At the foot of each robot end, the steel floor plate stops short of the body outline and would meet shoes and pallets with a bare edge. We need a lip that covers it, 400 a year.

Datum: the seam with the sides, the centre line and the floor. The outline is 840 mm wide and bows out to 210 mm from the seam, with flanks at 15 degrees, rounded to 400 mm at the nose and 135 mm at the corners. The floor plate's top is 46 mm up, its edge 24 mm inside the outline. It has M6 threads 35 mm inside the outline, at 120 and 310 mm either side of the centre line. A laser scanner hangs above, 127 mm from the seam: its cap is 94 mm across, and its underside is 50 mm up. The scanner's window begins at 57 mm, and nothing may rise into its view.

The lip has to follow a bow, stay low and have no sharp edge. A folded flange won't follow the curve without a tool, so I cut it from flat 8 mm ABS plate and round both outer edges to 3 mm on the router, turning the plate over for the lower one. That edge hangs free 46 mm up, where a square corner could catch the top of a shoe. The two radii leave 2 mm of flat between them.

On the floor plate its top comes to 54 mm, 3 mm under the scanner's window. It runs from 4 to 46 mm inside the outline, so 20 mm stands out beyond the steel and meets a shoe first, while 22 mm lies on the plate for the screws.

In the middle the scanner's cap hangs lower than the lip's top. A round cut of 100 mm clears it by 3 mm and still leaves 29 mm of lip at the nose. The four M6 screws are countersunk, so their heads stay out of the scanner's view.

The model, in build123d:

```python
"""Lower skirt. The origin is on the centre line at the seam, at the lip's underside, 46 mm above the floor; y points outward."""

from math import copysign, cos, radians, sin, tan
from build123d import *

HALF_W = 420
HALF_L = 695
SEAM_Y, SEAM_GAP = 485, 0.5  # where the sides meet the bowed ends
NOSE_R, FLANK, CORNER_R = 400, 15, 135
APEX = HALF_L - SEAM_Y + NOSE_R * (1 / cos(radians(FLANK)) - 1)  # where the flanks cross, from the seam
RIB_IN = 4
LIP_T, LIP_IN, LIP_SCREW_IN, LIP_SCREW_X = 8, 46, 35, (-310, -120, 120, 310)
SCANNER_Y = 612
SCANNER_CAP_R = 47
Z = Vector(0, 0, 1)
ON_BASE = (Align.CENTER, Align.CENTER, Align.MIN)


def outline(corners):
    """A polygon of (x, y) corners; (x, y, radius) is a rounded one."""
    if sum(a[0] * b[1] - a[1] * b[0] for a, b in zip(corners, corners[1:] + corners[:1])) < 0:
        corners = corners[::-1]
    with BuildSketch() as shape:
        Polygon(*[c[:2] for c in corners], align=None)
        for x, y, *radius in corners:
            if radius:
                fillet(shape.vertices().sort_by_distance((x, y, 0))[0], radius[0])
    return shape.sketch


def both_sides(half):
    """Corners, followed by their mirror image about x = 0."""
    return half + [(-x, *rest) for x, *rest in half[::-1] if x]


def beside(path, by):
    """The path that runs parallel on the left."""
    moved = []
    for k, (x, y, *radius) in enumerate(path):
        near = [Vector(c[:2]) for c in path[max(k - 1, 0):k + 2]]
        before, after = (near[1] - near[0]).normalized(), (near[-1] - near[-2]).normalized()
        shift = Z.cross(before + after) * (by / (1 + before.dot(after)))
        moved.append((x + shift.X, y + shift.Y, *[r - copysign(1, before.cross(after).Z) * by for r in radius]))
    return moved


def bore(mouth, way, diameter, depth):
    """A hole from its mouth along a direction."""
    with Locations(Plane(mouth, z_dir=way)):
        Cylinder(diameter / 2, depth, align=ON_BASE, mode=Mode.SUBTRACT)


def countersinks(points, top, screw, sunk=0, plane=Plane.XY):
    """Holes for ISO 10642 screws, whose heads lie flush or sunk."""
    with Locations(plane), Locations(*[(x, y, top) for x, y in points]):
        CounterSinkHole({4: 2.25, 6: 3.3, 8: 4.5}[screw], 1.12 * screw + sunk, counter_sink_angle=90)


def end_corners(inset=0, draft=0, start=SEAM_GAP):
    """The plan of a bowed end from seam to seam; y runs from the seam."""
    lean, fall = tan(radians(draft)), tan(radians(FLANK))
    y = (APEX - HALF_W * fall) / (1 - lean * fall)
    return beside(both_sides([(HALF_W - start * lean, start), (HALF_W - y * lean, y, CORNER_R), (0, APEX, NOSE_R)]), inset)


def end_path(inset=0, draft=0, start=SEAM_GAP):
    corners = end_corners(inset, draft, start)
    with BuildLine() as path:
        FilletPolyline(*[c[:2] for c in corners], radius=[c[2] for c in corners[1:-1]])
    return path.wire()


def end_plane(draft=0, start=SEAM_GAP):
    """The plane across the start of end_path, with x inward and y up."""
    a = radians(draft)
    return Plane(end_corners(0, draft, start)[0], x_dir=(-cos(a), -sin(a), 0), z_dir=(-sin(a), cos(a), 0))


def on_flank(x, inset):
    """The point at x on the straight flank of an end."""
    return x, APEX - abs(x) * tan(radians(FLANK)) - inset / cos(radians(FLANK))


with BuildPart() as lip:
    sweep(end_plane() * outline([(RIB_IN, 0, 3), (LIP_IN, 0), (LIP_IN, LIP_T), (RIB_IN, LIP_T, 3)]), end_path())
    bore((0, SCANNER_Y - SEAM_Y, 0), Z, 2 * SCANNER_CAP_R + 6, LIP_T)  # clears the scanner's cap
    countersinks([on_flank(x, LIP_SCREW_IN) for x in LIP_SCREW_X], LIP_T, 6)

result = lip.part
```
